We need the cross member that joins two legs of a cutting table's stand at the top, one at the front and one at the rear. The water tray's edge rests on it.

Take the middle of the table's width as x = 0 and the tray's underside as z = 0. The legs are folded angles whose inner faces stand 1,394 mm apart, with an inside bend radius of 3 mm. The member lies flat against their front flanges. M8 bolts come through these from outside at x = ±605 and ±680, z = -12.5, and reach up to 17 mm past the flange. Nobody can hold a nut on them.

A tie bar runs below, its top at z = -37.

Sheet, water, tray and slats weigh 2,500 N. Five members share this, and an outer one takes about an eighth, 313 N. The workshop is unheated and the tray may drip. Make 1,000 a year.

The member must touch the tray 12.5 mm above its bolt line. A 25 mm square tube does that with the bolts on its middle. It is S235 with a 2 mm wall, sawn, drilled in a jig and powder coated against drips.

**Strength.** If all 313 N stood at midspan between the inner bolts, the stress would be 313 × 1,210 / 4 / 1,228 mm³ = 77 MPa, against a yield of 235.

**Length.** At 1,386 mm the tube ends 4 mm short of each leg's side flange, so it clears the 3 mm bend radius and lies flat.

**Threads.** A 2 mm wall holds fewer than two turns of M8, and no nut can be held behind it. Four 11 mm holes therefore take blind rivet nuts. They are countersunk to 13 mm, so that the nuts' heads lie flush and the leg bears on the tube itself. The far wall begins 23 mm from the flange, which leaves 6 mm beyond the longest bolt.

CAD program (CadQuery, mm):

```python
"""Top tube. Front and rear, under the tray.

The origin is the tube's middle, 12.5 below the tray's underside; the side at -y lies on the legs.
"""

import cadquery as cq

BOTH = (-1, 1)
HALF = 700  # centre to the legs' outer faces
TUBE, TUBE_WALL, TUBE_R, TUBE_L = 25, 2, 3, 1386
TUBE_BOLTS = (20, 95)  # from the leg's corner
RIVET_NUT_D = 11
RIVET_NUT_HEAD = 13


def box_tube(w, h, wall, length):
    """Steel tube along x."""
    bore = (
        cq.Workplane("XY")
        .box(length, w - 2 * wall, h - 2 * wall)
        .edges("|X")
        .fillet(TUBE_R - wall)
    )
    return cq.Workplane("XY").box(length, w, h).edges("|X").fillet(TUBE_R).cut(bore)


TOP_TUBE_NUTS = [(s * (HALF - b), 0) for s in BOTH for b in TUBE_BOLTS]

result = (
    box_tube(TUBE, TUBE, TUBE_WALL, TUBE_L)
    .faces("<Y")
    .workplane(origin=(0, -TUBE / 2, 0))
    .pushPoints(TOP_TUBE_NUTS)
    .cskHole(RIVET_NUT_D, RIVET_NUT_HEAD, 90, depth=TUBE_WALL)
)
```
